- Upper plate of a quadcopter's body: it closes the frame, and a hinged canopy shuts onto it.
- Datum: aircraft centre, x left, y aft, in mm.
- Frame blocks below have M3 threads at (±9.4, ±89.1) and (±52.8, ±13.8); camera cheeks have M2.5 at (±12, −104.2).
- Wall pegs, 2.7 mm thick, come up 2.4 mm at (±20.7, ±81.7) and (±49.1, ±24.9).
- Two boards, the larger 46 × 44 mm, must lift out upward near the centre.
- Canopy pegs, 3.6 mm thick, enter at (±25.6, 58.4), located sideways within 0.2 mm; heat moves them 0.7 mm fore and aft. Sprung pins with 5.6 mm collars push up from below and must stop under the deck.
- Two canopy hooks, 6 mm wide, rise through it 6.4 to 11 mm inward of (±27.3, 72.2), square to walls that stand 17° off y, and move 2.2 mm inward.
- A satellite receiver's cradle is screwed on from below at (±15, 55) with 2.2 mm screws.
- A tail housing stands behind y = 106; its front step reaches under this plate from y = 99, and the plate holds it down.
- The opened canopy stops against this plate's nose edge, at y = −108 between the cheeks.
- The wires to the canopy's lights come up through the plate near (0, −72).
- Yearly need: 400.

The canopy lies flat on this plate, so its ten frame screws are countersunk from above. Every cut can then be made from that side, and the 3 mm phenolic laminate is routed in one set-up. Laminate also keeps metal away from the boards and the satellite antenna.

The hatch is 54 × 66 mm, which leaves 4 mm at each side of the larger board. Its corners have a 4 mm radius.

The canopy's pegs enter slots 4 mm wide and 6 mm long. That gives 0.2 mm a side across, and 1.2 mm each way fore and aft against the 0.7 mm that heat needs. The 5.6 mm collars of the sprung pins can't pass the 4 mm width, so the deck is their stop.

Each hook has an opening 7.4 mm wide and 8 mm long, which covers its inward travel with 0.6 mm to spare. Peg holes are 3 mm, right through. A window in the nose lets the lights' wires through; it and two at the sides save weight.

The model, in build123d:

```python
"""Deck."""

from math import atan2, cos, degrees, radians, sin
from build123d import *

MOTOR_X, MOTOR_Y = 116, 100.5
PLATE_T = 3
TRUSS_H = 20
Z_BASE = 11.5
Z_FLOOR = Z_BASE + PLATE_T
Z_CEIL = Z_FLOOR + TRUSS_H
M2_CLEAR, M25_CLEAR, M3_CLEAR = 2.2, 2.7, 3.2
SINK = {2: 4.5, 2.5: 5.6, 3: 6.7}  # ISO 10642 heads
SCREW_HOLE = 2.4
ARM_ANGLE, ARM_SPREAD = 30, 20
TRUSS_OFF = 10.3  # motor axis to a truss's inner face
ROOT_T = 6
ROOT_POST = -107
KNEE, HIP, FLANK_END = (36, 43.5), (54.5, 24.5), (21, 93)
WAIST_X = 61
WAIST = [(*KNEE, 3), (*HIP, 3), (62.5, 22), (65.5, 19.5), (WAIST_X, 14, 2)]
NOSE_Y = -108
DECK_TAIL_Y = 106
PLATE_NOSE = [(16.5, NOSE_Y)]
DECK_TAIL = [(17.5, DECK_TAIL_Y)]
CORNER_R = 1.1
SIDE_WINDOW = [(33.5, -17), (48, 0), (33.5, 17)]
DECK_HATCH, DECK_HATCH_Y = (54, 66), 5  # the plugs and solder pads of both boards lie within it; freed of their leads, the boards lift out through it
DECK_NOSE_WINDOW = [(-17, -34), (-9, -81), (9, -81), (17, -34)]
PEG_HOLE = 3
PEG_IN = 3.6
PEG_FLANK = 41
PEG_FACET = 22.5
CATCH_AT = 30
CATCH_Z = 11.2
CATCH_TRAVEL = 2.2
HOOK_W = 6
HOOK_BACK = 11
BARB_TIP = 6.4
LIFTER_AT = (17.3, 5.6)
LIFTER_HOLE = 4
LIFTER_SLOT = 6  # the deck's holes are long fore and aft: the hinge alone places the canopy that way, and the pegs stay free in heat and cold
CAMERA_Y = -138
CHEEK_X = 14.5
CHEEK_POST_T = 5
CHEEK_SCREW = 33.8
GPS_Y = 55
GPS_SCREW_X = 15
CUT = Mode.SUBTRACT


def outline(points, radius=0):
    """A polygon with round corners; a third number is that corner's own radius."""
    with BuildSketch() as shape:
        area = sum(a[0] * b[1] - a[1] * b[0] for a, b in zip(points, points[1:] + points[:1]))
        Polygon(*[p[:2] for p in (points if area > 0 else points[::-1])], align=None)
        for x, y, *own in points:
            if r := own[0] if own else radius:
                fillet(shape.vertices().sort_by_distance((x, y, 0))[0], r)
    return shape.sketch


def both_sides(half):
    return half + [(-x, *rest) for x, *rest in half[::-1]]


def fore(points):
    return [(x, -y, *rest) for x, y, *rest in points]


def prism(shape, start, end, plane=Plane.XY, mode=Mode.ADD):
    """Extrudes a sketch between two heights over a plane."""
    return extrude(plane.offset(start) * shape, amount=end - start, dir=plane.z_dir, mode=mode)


def block(xs, ys, zs, plane=Plane.XY, mode=Mode.ADD, radius=0):
    return prism(outline([(xs[0], ys[0]), (xs[1], ys[0]), (xs[1], ys[1]), (xs[0], ys[1])], radius), *zs, plane, mode)


def rod(d, start, end, at=((0, 0),), plane=Plane.XY, mode=Mode.ADD):
    with BuildSketch() as discs:
        with Locations(*at):
            Circle(d / 2)
    return prism(discs.sketch, start, end, plane, mode)


def span(width):
    return -width / 2, width / 2


ARMS = {"front left": (1, -1), "front right": (-1, -1), "rear right": (-1, 1), "rear left": (1, 1)}
FLANK_ANGLE = degrees(atan2(FLANK_END[1] - KNEE[1], FLANK_END[0] - KNEE[0]))
FACET_ANGLE = degrees(atan2(KNEE[1] - HIP[1], KNEE[0] - HIP[0]))
FLANK = Plane(Rot(0, 0, FLANK_ANGLE))  # from the knee: x along the wall, y inward
FACET = Plane(Rot(0, 0, FACET_ANGLE))
PEGS = [tuple(FLANK.from_local_coords((PEG_FLANK, PEG_IN)))[:2], tuple(FACET.from_local_coords((-PEG_FACET, PEG_IN)))[:2]]


def arm(sx, sy):
    """On the motor seat, x outward along the arm's middle line."""
    return Pos(sx * MOTOR_X, sy * MOTOR_Y, Z_CEIL) * Rot(0, 0, degrees(atan2(sy * sin(radians(ARM_ANGLE)), sx * cos(radians(ARM_ANGLE)))))


def leg(side):
    """Within an arm: x along the truss on that side."""
    return Rot(0, 0, -side * ARM_SPREAD)


def on_leg(side, along, off, z=0):
    return (leg(side) * Pos(along, side * off, z)).position


def root_point(side, along, off):
    """A point by the rear left crosswise (1) or diagonal (-1) truss."""
    return (arm(1, 1) * Pos(on_leg(side, along, off))).position


def knee(sx, sy):
    return Pos(sx * KNEE[0], sy * KNEE[1], Z_FLOOR)


def catch_place(sx):
    """On the outside of a rear wall, level with the catch's underside; y inward."""
    x, y, _ = (knee(1, 1) * FLANK.location * Pos(CATCH_AT, 0)).position
    return Pos(sx * x, y, Z_FLOOR + CATCH_Z) * Rot(0, 0, sx * FLANK_ANGLE)


def lifter_place(sx):
    """On the axis of a lifter."""
    x, y, _ = (knee(1, 1) * FLANK.location * Pos(*LIFTER_AT)).position
    return Pos(sx * x, y)


POSTS = [(sx * p.X, sy * p.Y) for p in (root_point(side, ROOT_POST, TRUSS_OFF - ROOT_T / 2) for side in (1, -1)) for sx, sy in ARMS.values()]
CHEEK_POSTS = [(sx * (CHEEK_X - CHEEK_POST_T / 2), CAMERA_Y + CHEEK_SCREW) for sx in (1, -1)]
PEG_HOLES = [(sx * (KNEE[0] + x), sy * (KNEE[1] + y)) for x, y in PEGS for sx, sy in ARMS.values()]
LIFTERS = [tuple(lifter_place(sx).position)[:2] for sx in (1, -1)]
GPS_SCREWS = both_sides([(GPS_SCREW_X, GPS_Y)])


def plate_outline(tail):
    flank = [(*FLANK_END, 3)]
    return outline(both_sides(PLATE_NOSE + fore(flank + WAIST) + WAIST[::-1] + flank + tail), CORNER_R)


DECK_SCREWS = {3: POSTS, 2.5: CHEEK_POSTS}
CLEAR = {2: M2_CLEAR, 2.5: M25_CLEAR, 3: M3_CLEAR}

with BuildPart() as deck:
    prism(plate_outline(DECK_TAIL), 0, PLATE_T)
    with BuildSketch() as windows:
        with Locations((0, DECK_HATCH_Y)):
            RectangleRounded(*DECK_HATCH, 4)
        add(outline(DECK_NOSE_WINDOW, 4))
        for half_turn in (0, 180):
            add(outline(SIDE_WINDOW, CORNER_R), rotation=half_turn)
        with Locations(*LIFTERS):
            SlotOverall(LIFTER_SLOT, LIFTER_HOLE, rotation=90)
    extrude(windows.sketch, amount=PLATE_T, mode=CUT)
    for sx in (1, -1):
        slot = Plane(Pos(0, 0, -Z_FLOOR - CATCH_Z) * catch_place(sx))
        block(span(HOOK_W + 1.4), (BARB_TIP - 0.6, HOOK_BACK + CATCH_TRAVEL + 0.6), (0, PLATE_T), slot, CUT, CORNER_R)
    for d, places in DECK_SCREWS.items():
        with Locations(*[(*p, PLATE_T) for p in places]):
            CounterSinkHole(CLEAR[d] / 2, SINK[d] / 2, counter_sink_angle=90)
    rod(PEG_HOLE, 0, PLATE_T, PEG_HOLES, mode=CUT)
    rod(SCREW_HOLE, 0, PLATE_T, GPS_SCREWS, mode=CUT)

result = deck.part
```
